The hose connection of a robot's vacuum gripper.

- A suction hose of 32 mm bore slides over it and is held by a band clamp.
- Its foot joins an aluminium flange 3.5 mm thick with a 31.4 mm hole, permanently and airtight. The joint is made from the flange's underside, which is then machined flat and recessed 0.5 mm around the hole, so nothing may reach that far.
- Air: up to 810 l/min (free air) at -0.25 bar, with little loss. Vacuum to -0.8 bar.
- The hose may pull 100 N sideways at the mouth as the robot swings.
- Top no higher than 50 mm above the flange's underside.
- The hose must go on without being cut.
- 400 a year, used indoors.

The hose fixes the outside at 32 mm. Drawn 6061-T6 tube of that size with a 1.5 mm wall needs only facing, a spigot and parting off, and it welds to the flange.

The 29 mm bore has 660 mm². At -0.25 bar, 810 l/min becomes 18 l/s, or 27 m/s, a speed head of about 0.003 bar.

At the foot, a 31 x 2 mm spigot centres the tube in the flange, and the small shoulder above it sets the height. The spigot ends 1.5 mm above the underside. After the 0.5 mm recess, 1 mm remains for the weld.

The tube is 39.5 mm long and stands 37.5 mm above the flange, enough for hose and clamp. A 100 N pull at the mouth bends the spigot section with 100 x 39.5/685 = 6 MPa, so the weld is the weaker place: I estimate 65 MPa there, to be tested. A 0.4 mm chamfer on the outer rim spares the hose.

The part in CadQuery (millimetres):

```python
"""Connector tube, z up from the spigot's end, which sits 1.5 above the flange's underside."""

import cadquery as cq

TUBE_D, TUBE_WALL, CONNECTOR_H, TUBE_LEAD = 32, 1.5, 41, 0.4
SPIGOT_D = 31
SPIGOT_L = 2
FLANGE_T = 3.5
INLET_D = TUBE_D - 2 * TUBE_WALL
TUBE_L = CONNECTOR_H - FLANGE_T + SPIGOT_L

result = (
    cq.Workplane("XY")
    .circle(SPIGOT_D / 2)
    .extrude(SPIGOT_L)
    .faces(">Z")
    .workplane()
    .circle(TUBE_D / 2)
    .extrude(TUBE_L - SPIGOT_L)
    .faces(">Z")
    .edges()
    .chamfer(TUBE_LEAD)
    .faces(">Z")
    .workplane()
    .hole(INLET_D)
)
```
